- Plug for the rear end of an air cylinder; it also holds the ring that stops the returning piston.
- All depths run inward from its outer face, which rests on a retaining ring.
- The barrel is 17 mm in bore to 1.6 mm, narrows by a 30° cone to 16 mm at 2.5 mm, and stays 16 mm.
- A 1 mm air hole, centred at 6 mm, must stay clear.
- Seal: O-ring 14 x 1.
- Stop ring: a urethane bumper of 95 Shore A, 11.6 mm outside, 6.5 mm bore, 4 mm thick, with a 12.6 mm lip, 0.8 mm thick, at its back. Its striking face lies at 6.3 mm. It must go in by hand and stay in.
- Outward loads: 302 N at 15 bar proof; 700 N through the stop ring on landing.
- Needed: 5,000 a year, for clean indoor use.

Every feature is round, so this is a lathe part, in 6061-T6 with an anodic coat. The 15.9 mm spigot pilots it in the bore. The flange is 16.7 mm, clear of the mouth, and the cone between them stands off the barrel's so that the retaining ring can seat.

I end the plate at 5.1 mm. The air hole's edge is at 5.5 mm, so it stays open. The stop ring then projects 1.2 mm from an 11.8 mm recess, 2.8 mm deep. A 12.8 mm undercut at the recess floor catches the ring's lip by 0.4 mm.

That leaves a 2.3 mm floor to carry the landing. I estimate about 60 MPa in it at 700 N, to be tested. The O-ring groove is 14.4 mm in diameter, which squeezes the cord by a fifth and leaves 0.8 mm of metal outside the undercut.

The model, in build123d:

```python
"""Rear plate. Rear closure, with the undercut recess that its bumper snaps into. Outer face at z = 0"""

import math
from build123d import *

BORE = 16
LEAD_IN = 0.3
RIM_BREAK = 0.1  # edges that must stay nearly square
SEAT_ANGLE = 30  # cones that lead the seals in and seat each closure
SEAT_SLOPE = math.tan(math.radians(SEAT_ANGLE))
MOUTH_D = 17
CLOSURE_PLAY = 0.1  # the spigot alone pilots a closure; the anodic coats take up to half of this
FLANGE_D = MOUTH_D - 0.3  # clear of the mouth; it stands off the cone by enough to seat the ring
FLANGE_T = 1.6
SPIGOT_D = BORE - CLOSURE_PLAY
SPIGOT_AT = FLANGE_T + (FLANGE_D - SPIGOT_D) / 2 / SEAT_SLOPE
O_RING_CORD = 1
O_GLAND_H = 0.8 * O_RING_CORD  # squeezes the cord by a fifth
O_GROOVE_D = BORE - 2 * O_GLAND_H
O_GROOVE_AT = 2.8
O_GROOVE_W = 1.5
BUMPER_T = 4
BUMPER_PROUD = 1.2  # the rated impact presses it in by 0.6 at working pressure and 0.8 at most
BUMPER_BARB = 0.5
BUMPER_FLANGE_T = 0.8
UNDERCUT_W = BUMPER_FLANGE_T + 0.1
BUMPER_SEAT_DEPTH = BUMPER_T - BUMPER_PROUD
PLATE_L = 5.1
RECESS_D = 11.8


def half_section(*corners):
    """The half section of a round feature, from its (diameter, z) corners."""
    with BuildSketch(Plane.XZ) as section:
        with BuildLine():
            Polyline(*[(d / 2, z) for d, z in corners], close=True)
        make_face()
    return section.sketch


def band(inner_d, outer_d, start, width):
    """The half section of a square groove or a plain ring."""
    return half_section((inner_d, start), (outer_d, start), (outer_d, start + width), (inner_d, start + width))


def rims(part, *circles):
    """The round edges of a part at the given (diameter, z)."""
    edges = part.edges().filter_by(GeomType.CIRCLE)
    return [e for d, z in circles for e in edges if abs(2 * e.radius - d) < 1e-4 and abs(e.arc_center.Z - z) < 1e-4]


def closure_section(spigot_end, *inner_end):
    """Flange, cone and spigot of a closure, and the corners that lead from there to the axis."""
    return half_section((0, 0), (FLANGE_D, 0), (FLANGE_D, FLANGE_T), (SPIGOT_D, SPIGOT_AT), (SPIGOT_D, spigot_end), *inner_end)


floor = PLATE_L - BUMPER_SEAT_DEPTH
with BuildPart() as plate:
    revolve(closure_section(PLATE_L, (0, PLATE_L)), Axis.Z)
    revolve(band(O_GROOVE_D, BORE, O_GROOVE_AT, O_GROOVE_W), Axis.Z, mode=Mode.SUBTRACT)
    with Locations((0, 0, PLATE_L)):
        Hole(RECESS_D / 2, BUMPER_SEAT_DEPTH)
    revolve(band(0, RECESS_D + 2 * BUMPER_BARB, floor, UNDERCUT_W), Axis.Z, mode=Mode.SUBTRACT)
    chamfer(rims(plate, (SPIGOT_D, PLATE_L), (RECESS_D, PLATE_L)), LEAD_IN)
    chamfer(rims(plate, (FLANGE_D, 0)), RIM_BREAK)

result = plate.part
```
